A satellite antenna has to look over the batteries of a crop sprayer. It is a puck 72 mm across, 13 mm high and 48 g, with an M5 hole 9.5 mm deep in its underside. The batteries stand beside it and reach 65 mm above the frame's top plate; the puck's top should be at least 10 mm higher.

Please design the support. It stands on the plate, which is 3 mm thick and has one 4.5 mm hole there, open from below. Height counts from the plate's top.

Hirers will use the antenna as a handle, so allow 50 N sideways at its top edge. It lives outdoors in spray. We build 150 aircraft a year, with one each.

The support is 64 mm high, which puts the puck's top at 77 mm, 12 mm over the batteries. I turn it in one piece from 7075 and anodise it.

The handle load decides the shape. The foot is 15 mm across up to 26 mm, then tapers to a 6 mm stalk at 30 mm. There the push has a lever of 47 mm: 50 N x 47 mm / 21.2 mm³ = 111 MPa, well inside what 7075 bears. A 6 mm stalk right down to the plate would carry 182 MPa.

The wide foot also gives the single M4 screw a base to pull against. Its thread is 9 mm deep.

The top flares back to 15 mm as a seat for the puck. From it rises an M5 stud 8 mm long, shorter than the puck's hole, with a relief groove at its root so that the puck pulls down flat.

CAD program (CadQuery, mm):

```python
"""Antenna mast."""

import cadquery as cq

PITCH = {3: 0.5, 4: 0.7, 5: 0.8, 6: 1}
LEAD_IN = 0.4
MAST_H = 64
MAST_D = 6
MAST_FOOT_D = 15
MAST_FOOT_H = 30
MAST_SEAT_D = 15
MAST_STUD = 8


def half_section(points):
    """A turned piece's outline as (radius, height) points."""
    return cq.Workplane("XZ").polyline(points).close()


MAST_THREAD = 9
MAST_OUTSIDE = [(MAST_FOOT_D / 2, 0), (MAST_FOOT_D / 2, MAST_FOOT_H - 4), (MAST_D / 2, MAST_FOOT_H), (MAST_D / 2, MAST_H - 8), (MAST_SEAT_D / 2, MAST_H - 2), (MAST_SEAT_D / 2, MAST_H), (5 / 2, MAST_H),
                (5 / 2, MAST_H + MAST_STUD - LEAD_IN), (5 / 2 - LEAD_IN, MAST_H + MAST_STUD)]
MAST_RELIEF = (3.9, 1.5)  # diameter and width

mast = half_section([(0, 0), *MAST_OUTSIDE, (0, MAST_H + MAST_STUD)]).revolve(360, (0, 0, 0), (0, 1, 0))
mast = mast.cut(cq.Workplane("XY").circle(4 / 2).extrude(MAST_THREAD))
mast = mast.cut(cq.Workplane("XY").circle((4 - PITCH[4]) / 2).extrude(MAST_THREAD + 2))
relief = (
    cq.Workplane("XY")
    .workplane(offset=MAST_H)
    .circle(MAST_D)
    .circle(MAST_RELIEF[0] / 2)
    .extrude(MAST_RELIEF[1])
)
mast = mast.cut(relief)

result = mast
```
